This part carries a lift motor at the front end of a drone's boom and shelters the motor's speed controller. Two per aircraft, 80 a year.

Origin: where the motor's axis (z, up) meets the boom's axis (y, aft).
- Motor: hangs below, its face at z −12, with four M3 threads on a 25 mm circle. Its leads come up at y −17, with a plug 14 × 5.4 on their ends.
- Boom: carbon tube, 20 outside and 18 inside, ending at y 42. A cap 32 long closes on it from above with M2.5 screws at x ±15, y 53 and 63. A 2 mm dowel, head 4 across, stands in its lower wall at y 58.
- Lid: lies at z 10.5. The controller, 23 × 40 × 12.5, hangs from it, centred at y −5, with plugs below it and toward the boom.
- The propeller turns below z −44.

Thrust is 55 N upward, torque up to 1.3 N·m. The rotor draws its air past this part.

Motor face and boom seat must lie parallel to each other, or the thrust leans. Milling both in one block of 7075-T6 secures that; it is then anodised.

The body is an oval, 45 by 76 mm, with walls of 1.8 and a floor of 2.5. It is narrow because it stands in the rotor's inflow. Posts inside the wall take five M2 lid screws.

A neck 24 mm wide leads to a half collar bored to 20.05 mm, with the boom stopping at y 42. Thrust bends the neck with 55 × 0.042 = 2.3 N·m, about 2 MPa. Room for the leads sets its size, not strength: a channel 12 mm wide, open upward, runs into the tube.

The floor has four 3.4 mm motor holes and a slot 16 by 9 mm that passes the motor's plug. A blind pocket under the boom holds the dowel's head, so the housing cannot turn on the tube.

The part in FreeCAD (millimetres):

```python
"""Front housing."""

import math
import FreeCAD as App
import Part
from FreeCAD import Vector

SIDES = (1, -1)
SEAT_D = 20.05
DOWEL_HEAD, DOWEL_FLOOR = (4, 0.8), 10.85  # a dowel's head lies in a blind pocket, whose floor is this far from the boom's axis
COLLAR_R = 12
COLLAR_L = 32
SPLIT = 0.3
LUG_X = 15
LUG_PITCH = 10
LUG_R = 3.5
LUG_T = 4.5
OVAL_W = 45
OVAL_L = 76
OVAL_END = 13
NECK_Y = 42
HOUSING_FOOT = -12
HOUSING_TOP = 10.5
HOUSING_WALL = 1.8
HOUSING_FLOOR = 2.5
LID_SCREWS, NOSE_SCREW = [(s * x, y) for s in SIDES for x, y in ((17, -15), (15, 20))], (0, -34.5)
NOTCH_W = 12
NOTCH_Z = -6
PLUG_SLOT = (16, 9, 3.1)
PLUG_SLOT_Y = -16
LIFT_BOLTS = 25
COLLAR_Y = NECK_Y + COLLAR_L / 2


def sin(a):
    return math.sin(math.radians(a))


def cos(a):
    return math.cos(math.radians(a))


def block(x0, x1, y0, y1, z0, z1):
    return Part.makeBox(x1 - x0, y1 - y0, z1 - z0, Vector(x0, y0, z0))


def line(a, b):
    return Part.LineSegment(a, b).toShape()


def arc(centre, a, b):
    """The shorter arc from a to b."""
    middle = ((a - centre) + (b - centre)).normalize()
    return Part.Arc(a, centre + middle * (a - centre).Length, b).toShape()


def face(edges):
    return Part.Face(Part.Wire(Part.sortEdges(edges)[0]))


def collar_plan(length, centre=0.0):
    """A collar seen from above, with its two lugs."""
    cove = 3
    lug = LUG_PITCH / 2 + LUG_R
    edges = []
    for t in SIDES:
        end = centre + t * length / 2
        edges.append(line(Vector(-COLLAR_R, end), Vector(COLLAR_R, end)))
        for s in SIDES:
            foot = Vector(s * COLLAR_R, centre + t * (lug + cove))
            # the cove runs straight into the lug's round corner
            corner = Vector(s * LUG_X, centre + t * lug)
            tip = Vector(s * (LUG_X + LUG_R), centre + t * LUG_PITCH / 2)
            edges += [
                line(Vector(s * COLLAR_R, end), foot),
                arc(Vector(s * (COLLAR_R + cove), centre + t * (lug + cove)), foot, corner),
                arc(Vector(s * LUG_X, centre + t * LUG_PITCH / 2), corner, tip),
            ]
    for s in SIDES:
        x = s * (LUG_X + LUG_R)
        edges.append(line(Vector(x, centre - LUG_PITCH / 2), Vector(x, centre + LUG_PITCH / 2)))
    return face(edges)


def collar_section(cove, y):
    """Half a collar, below the boom's axis."""
    flange = SPLIT + LUG_T
    width = LUG_X + LUG_R + 1
    axis = Vector(0, y, 0)
    seat_x = math.sqrt((SEAT_D / 2) ** 2 - SPLIT ** 2)
    cove_x = math.sqrt((COLLAR_R + cove) ** 2 - (flange + cove) ** 2)
    k = COLLAR_R / (COLLAR_R + cove)
    touch_x, touch_z = k * cove_x, -k * (flange + cove)
    edges = [
        arc(axis, Vector(-touch_x, y, touch_z), Vector(touch_x, y, touch_z)),
        arc(axis, Vector(-seat_x, y, -SPLIT), Vector(seat_x, y, -SPLIT)),
    ]
    for s in SIDES:
        p = [Vector(s * x, y, z) for x, z in ((seat_x, -SPLIT), (width, -SPLIT), (width, -flange), (cove_x, -flange))]
        edges += [line(p[0], p[1]), line(p[1], p[2]), line(p[2], p[3])]
        edges.append(arc(Vector(s * cove_x, y, -flange - cove), p[3], Vector(s * touch_x, y, touch_z)))
    return face(edges)


LUG_HOLES = [(a * LUG_X, b * LUG_PITCH / 2) for a in SIDES for b in SIDES]
HOUSING_COVE = 4

# Four arcs: the outline of a motor housing.
END_Y = OVAL_L / 2 - OVAL_END
SIDE_R = ((OVAL_W / 2) ** 2 + END_Y ** 2 - OVAL_END ** 2) / (2 * (OVAL_W / 2 - OVAL_END))
SIDE_X = SIDE_R - OVAL_W / 2


def oval_corner(inset=0.0):
    """Where a side arc of the oval meets an end arc."""
    r = OVAL_END - inset
    return r * SIDE_X / (SIDE_R - OVAL_END), END_Y + r * END_Y / (SIDE_R - OVAL_END)


def housing_plan(neck=2 * COLLAR_R):
    cove = 10
    x, y = oval_corner()
    cove_x = neck / 2 + cove
    cove_y = math.sqrt((SIDE_R + cove) ** 2 - (cove_x + SIDE_X) ** 2)
    edges = [
        arc(Vector(0, -END_Y), Vector(-x, -y), Vector(x, -y)),
        line(Vector(-neck / 2, NECK_Y), Vector(neck / 2, NECK_Y)),
    ]
    for s in SIDES:
        side = Vector(-s * SIDE_X, 0)
        centre = Vector(s * cove_x, cove_y)
        touch = side + (centre - side) * (SIDE_R / (SIDE_R + cove))
        foot = Vector(s * neck / 2, cove_y)
        edges += [
            arc(side, Vector(s * x, -y), touch),
            arc(centre, touch, foot),
            line(foot, Vector(s * neck / 2, NECK_Y)),
        ]
    return face(edges)


def housing_room():
    """The oval inside the wall, less the screw bosses with their rounded corners."""
    boss, fillet = 3.2, 3.1
    x, y = oval_corner(HOUSING_WALL)
    walls = [  # counter-clockwise: centre, start, end, screws
        (Vector(-SIDE_X, 0), Vector(x, -y), Vector(x, y), LID_SCREWS[:2]),
        (Vector(0, END_Y), Vector(x, y), Vector(-x, y), []),
        (Vector(SIDE_X, 0), Vector(-x, y), Vector(-x, -y), [LID_SCREWS[3], LID_SCREWS[2]]),
        (Vector(0, -END_Y), Vector(-x, -y), Vector(x, -y), [NOSE_SCREW]),
    ]
    edges = []
    for centre, start, end, screws in walls:
        r = (start - centre).Length
        for screw in screws:
            p = Vector(*screw)
            d = (p - centre).Length
            u = (p - centre) * (1 / d)
            v = Vector(-u.y, u.x)
            along = (d ** 2 + (r - fillet) ** 2 - (boss + fillet) ** 2) / (2 * d)
            across = math.sqrt((r - fillet) ** 2 - along ** 2)
            f1 = centre + u * along - v * across
            f2 = centre + u * along + v * across
            wall1, wall2 = [centre + (f - centre) * (r / (r - fillet)) for f in (f1, f2)]
            boss1, boss2 = [p + (f - p) * (boss / (boss + fillet)) for f in (f1, f2)]
            edges += [
                arc(centre, start, wall1),
                arc(f1, wall1, boss1),
                arc(p, boss1, boss2),
                arc(f2, boss2, wall2),
            ]
            start = wall2
        edges.append(arc(centre, start, end))
    return face(edges)


MOTOR_HOLES = [(LIFT_BOLTS / 2 * cos(a), LIFT_BOLTS / 2 * sin(a)) for a in range(45, 360, 90)]


def plug_slot():  # passes the motor's plug
    length, width, r = PLUG_SLOT
    x, y = length / 2, width / 2
    edges = []
    for s in SIDES:
        edges.append(line(Vector(s * x, PLUG_SLOT_Y - y + r), Vector(s * x, PLUG_SLOT_Y + y - r)))
        edges.append(line(Vector(-x + r, PLUG_SLOT_Y + s * y), Vector(x - r, PLUG_SLOT_Y + s * y)))
        for t in SIDES:
            edges.append(arc(Vector(s * (x - r), PLUG_SLOT_Y + t * (y - r)),
                             Vector(s * x, PLUG_SLOT_Y + t * (y - r)),
                             Vector(s * (x - r), PLUG_SLOT_Y + t * y)))
    return face(edges)


body = housing_plan().translated(Vector(0, 0, HOUSING_FOOT)).extrude(Vector(0, 0, HOUSING_TOP - HOUSING_FOOT))

collar = collar_section(HOUSING_COVE, NECK_Y).extrude(Vector(0, COLLAR_L, 0))
collar = collar.common(collar_plan(COLLAR_L, COLLAR_Y).extrude(Vector(0, 0, -COLLAR_R - 1)))
body = body.fuse(collar).removeSplitter()

for x, y in LUG_HOLES:
    body = body.cut(Part.makeCylinder(1.25, 20, Vector(x, COLLAR_Y + y, -10)))
body = body.cut(Part.makeCylinder(DOWEL_HEAD[0] / 2, DOWEL_FLOOR, Vector(0, COLLAR_Y, -DOWEL_FLOOR)))
body = body.cut(block(-NOTCH_W / 2, NOTCH_W / 2, 0, NECK_Y, NOTCH_Z, HOUSING_TOP))

room = housing_room().translated(Vector(0, 0, HOUSING_FOOT + HOUSING_FLOOR))
body = body.cut(room.extrude(Vector(0, 0, 30)))

for x, y in LID_SCREWS + [NOSE_SCREW]:
    body = body.cut(Part.makeCylinder(1, 6, Vector(x, y, HOUSING_TOP - 6)))
body = body.cut(Part.makeCylinder(5, 8, Vector(0, 0, HOUSING_FOOT - 4)))
for x, y in MOTOR_HOLES:
    body = body.cut(Part.makeCylinder(1.7, 8, Vector(x, y, HOUSING_FOOT - 4)))
slot = plug_slot().translated(Vector(0, 0, HOUSING_FOOT))
body = body.cut(slot.extrude(Vector(0, 0, HOUSING_FLOOR)))

result = body.removeSplitter()
Part.show(result)
```
